- One sheet of the open part of a 60 Hz transformer core, which stacks up 40 mm deep. Datum: middle of the bottom edge.
- The flux is that of 240 V over 564 turns. The stack's loss should stay near 7 W, as a closed coil sits round it.
- A coil former goes over the middle: bore 32.15 x 40.7 mm at its narrowest, 47.1 mm high, flanges 62.4 mm wide. An insulating sheet 0.25 mm thick is glued over the flange edges on each side, between the coil and the outer leg.
- A straight bar, 95.25 mm long and centred, closes the top. It is welded from below at both ends, so it needs a small overhang there.
- The bottom edge is welded to a steel plate.
- 80 in each transformer: 1.6 million a year.

M400-50A electrical steel, 0.5 mm thick, is stamped and given an insulating coat, so that eddy currents stay within each sheet. Eighty make the 40 mm.

The centre leg is 31.75 mm wide, 0.2 mm a side inside the former. At a stacking factor of 0.97 it carries 240 / (4.44 × 60 × 564 × 0.03175 × 0.040 × 0.97) = 1.30 T.

The sheet is 94.25 mm wide, so the closing bar stands over by 0.5 mm at each end as the weld's ledge. That trims the outer legs to 15.4 mm, where the flux density is 1.34 T. The back is 15.9 mm.

The windows are 15.9 mm wide and 47.6 mm deep. They leave the former 0.5 mm in height and 0.55 mm at each flange edge, where the insulating sheet takes 0.25 mm and 0.3 mm stays free. Two 5.2 mm holes lie in the bottom corners.

The part in OpenSCAD (millimetres):

```openscad
// E lamination.

$fn = 96;

LEG = 31.75;
YOKE = LEG / 2;
CORE_W = 3 * LEG;
E_H = 2 * LEG;
E_W = CORE_W - 1;  // the I stands over at each end, as a ledge for the weld
LAM_T = 0.5;
CORE_HOLE = 5.2;
CORE_HOLE_X = (CORE_W - YOKE) / 2;
WINDOW_R = 0.4;

module lamination() {
    linear_extrude(LAM_T)
        difference() {
            translate([-E_W / 2, 0])
                square([E_W, E_H]);

            for (side = [-1, 1]) {
                // windows, open at the top
                translate([side * (LEG - YOKE / 2), E_H])
                    // inner corners of the windows
                    offset(r = WINDOW_R)
                        offset(delta = -WINDOW_R)
                            square([YOKE, 2 * (E_H - YOKE)], center = true);

                // core holes
                translate([side * CORE_HOLE_X, YOKE / 2])
                    circle(d = CORE_HOLE);
            }
        }
}

lamination();
```
